- A child presses this button on a toy robot's chest; it passes the push to a small switch behind it.
- Datum: top of the switch's plunger at rest, on the button's axis, outward positive.
- Switch: plunger 3.5 mm across, travel 0.25 mm, force 1.6 N. Its body's highest points lie 0.6 mm behind the datum.
- Panel in front: an 8.4 mm bore up to a shelf at 1.2 mm, then a 7.0 mm bore out to the panel's face at 2.5 mm.
- The switch must never be held down by tolerances.
- It must be easy to find by touch, show the power sign, and be teal.
- A child may grip it: it must stand a 90 N pull.

Nothing but panel and switch holds the button, so a flange traps it between them. The flange is 7.8 mm across and 0.9 mm thick in a 1.2 mm space. The remaining 0.3 mm keeps tolerances off the switch, and total travel becomes 0.55 mm. There is no spring, so the button floats within that gap.

Under a 90 N pull the flange shears over π × 6.6 × 0.9 = 18.7 mm², about 4.8 MPa. Its 0.4 mm overlap presses on the panel's shelf with 9.7 MPa. ABS carries both.

The stem is 6.6 mm across in the 7.0 mm bore and stands 1.8 mm proud, with a 0.5 mm rounded edge. A ring-shaped hollow from behind leaves a 1.2 mm wall, a 1.4 mm face and a central 1.8 mm pin that presses the plunger. The power sign is sunk 0.3 mm. The piece is injection moulded in teal ABS and gated on the flange, where the mark stays hidden.

The model, in CadQuery:

```python
"""Power button. z points outward; the datum, the top of the switch's plunger at rest, lies at z = 33."""

import cadquery as cq

BOARD = 1.2
BUTTON_D, BUTTON_TOP, BUTTON_STOP = 6.6, 37.3, 34.2
BUTTON_GAP = 0.3
CHEST_BOARD_AT = 27.5
TACT_SWITCH_H = 4.3  # height of the switch plunger's top over its board, at rest


def turned(profile):
    """A profile of corners (radius, z) revolved about the z axis."""
    return cq.Workplane("XZ").polyline(profile).close().revolve(360, (0, 0, 0), (0, 1, 0))


BUTTON_BACK = CHEST_BOARD_AT + BOARD + TACT_SWITCH_H + BUTTON_GAP

back, front = BUTTON_BACK, BUTTON_STOP
button = (
    turned([(0, back), (BUTTON_D / 2 + 0.6, back), (BUTTON_D / 2 + 0.6, front), (BUTTON_D / 2, front), (BUTTON_D / 2 - 0.05, BUTTON_TOP), (0, BUTTON_TOP)])
    .faces(">Z").edges().fillet(0.5)
    .cut(turned([(0.9, back), (2.1, back), (2.05, BUTTON_TOP - 1.4), (0.95, BUTTON_TOP - 1.4)]))
)

# the power sign in its face
sign = (
    cq.Workplane("XY", origin=(0, 0, BUTTON_TOP))
    .circle(2.1).circle(1.4).extrude(-0.3)
    .moveTo(0, 1.6).rect(2, 2).cutBlind(-0.3)
    .moveTo(0, 1.1).slot2D(2.4, 0.7, 90).extrude(-0.3)
)

result = button.cut(sign)
```
